Twenty times a year we need the part that ties a ball nut to the carriage of a dispensing robot, so that the turning screw pushes the arm past it. The screw's axis is 65 mm above the carriage seat. The nut has a 28 mm body and a flange with M5 holes at 45 degrees on a 38 mm circle. In the seat are two M6 clearance holes, 12 mm either side of the axis, and two 5 mm dowels in line with the axis, 9 mm before and behind those holes, standing out 8 mm. The part works inside the arm's channel, which is 46 mm wide and ends 30 mm above the axis. The thrust along the screw is 0.72 kN in service and 2.2 kN at peak.

Thrust acts 65 mm above the foot, so tipping decides the shape. At 2.2 kN the foot sees about 140 N m. I make the block 30 mm long in the direction of thrust. The two M6 screws at its middle then pull with about 4.7 kN each, and bending at the foot is about 23 MPa, low for 6061-T6.

The block is 42 mm wide, which leaves 2 mm a side in the channel and 7 mm of wall beside the 28 mm H7 bore. It ends 25 mm above the axis, 5 mm under the channel's roof.

The nut's flange sits on one face, on four M5 threads 12 mm deep. In the foot are two M6 threads and two blind 5.03 mm holes that slip over the dowels. These fix the nut's line, so it is not left to the play of the screws.

It is milled from a sawn block, which suits one-off batches, and anodised.

The part in CadQuery (millimetres):

```python
"""Y nut holder."""

import math
import cadquery as cq

SIDES = (-1, 1)
PITCH = {3: 0.5, 4: 0.7, 5: 0.8, 6: 1, 8: 1.25, 10: 1.5, 12: 1.75, 16: 2}  # ISO 261, coarse
DOWEL_IN = 8
DOWEL_SLIP = 5.03
LEAD_IN = 0.5
CELL = 45
BEAM_Z = 1050
BEAM_TOP = BEAM_Z + CELL
RAIL_20 = dict(w=20, h=17.5, m=5, hole=6, head=9.5, sink=8.5, top=30, block=(44, 77.5, 50.5), holes=(36, 32), gap=4.6)
SEAT_DEEP = 1
X_SEAT_Z = BEAM_TOP - SEAT_DEEP
CAR_T = 25
CAR_Z = X_SEAT_Z + RAIL_20["top"] - SEAT_DEEP
CAR_TOP = CAR_Z + CAR_T
Y_BLOCK_Z = CAR_TOP - SEAT_DEEP
Y_SEAT_Z = Y_BLOCK_Z + RAIL_20["top"]
ARM_Z = Y_SEAT_Z - SEAT_DEEP
Y_SCREW_Z = ARM_Z + 36
HOLDER_W = 42
HOLDER_T = 30
HOLDER_NOSE = 25
HOLDER_SCREW = 12
HOLDER_DOWEL = 9
NUT_D = 28
NUT_PCD = 38
NUT_HOLES = [(i * NUT_PCD / 2 * math.sqrt(0.5), j * NUT_PCD / 2 * math.sqrt(0.5)) for i in SIDES for j in SIDES]
POINT = math.tan(math.radians(31))  # depth of a 118 degree drill's point over its radius


def drilled(d, depth):
    """A blind hole down from z = 0, which ends in the drill's point."""
    return (
        cq.Workplane("XZ")
        .polyline([(0, 0), (d / 2, 0), (d / 2, -depth), (0, -depth - d / 2 * POINT)])
        .close()
        .revolve(360, (0, 0), (0, 1))
    )


def tapped(m, depth):
    """A thread, over a core hole that is three pitches deeper."""
    pitch = PITCH[m]
    core = round((m - pitch) * 10 + 0.01) / 10
    thread = cq.Workplane("XY").circle(m / 2).extrude(-depth)
    return drilled(core, depth + 3 * pitch).union(thread).val()


def reamed(d, depth):
    """A blind hole to H7, drilled 2 deeper."""
    deep = depth + 2
    bore = cq.Workplane("XY").circle(d / 2).extrude(-deep)
    return drilled(round(20 * (d - 0.1)) / 20, deep).union(bore).val()


def nut_holder(reach):
    """The nut's flange seats on z = 0; the foot lies reach below the bore."""
    nut_thread = tapped(5, 12)
    foot_thread = tapped(6, 13.5)
    dowel_hole = reamed(DOWEL_SLIP, DOWEL_IN + 1)
    foot = cq.Workplane("XZ", origin=(0, -reach, -HOLDER_T / 2))

    return (
        cq.Workplane("XY")
        .center(0, (HOLDER_NOSE - reach) / 2)
        .rect(HOLDER_W, reach + HOLDER_NOSE)
        .extrude(-HOLDER_T)
        .edges("|Z")
        .fillet(2)
        .faces(">Z")
        .workplane(origin=(0, 0, 0))
        .cskHole(NUT_D, NUT_D + 2 * LEAD_IN, 90)
        .copyWorkplane(cq.Workplane("XY"))
        .pushPoints(NUT_HOLES)
        .cutEach(lambda loc: nut_thread.moved(loc), True)
        .copyWorkplane(foot)
        .pushPoints([(-HOLDER_SCREW, 0), (HOLDER_SCREW, 0)])
        .cutEach(lambda loc: foot_thread.moved(loc), True)
        .copyWorkplane(foot)
        .pushPoints([(0, -HOLDER_DOWEL), (0, HOLDER_DOWEL)])
        .cutEach(lambda loc: dowel_hole.moved(loc), True)
    )


result = nut_holder(Y_SCREW_Z - Y_BLOCK_Z)
```
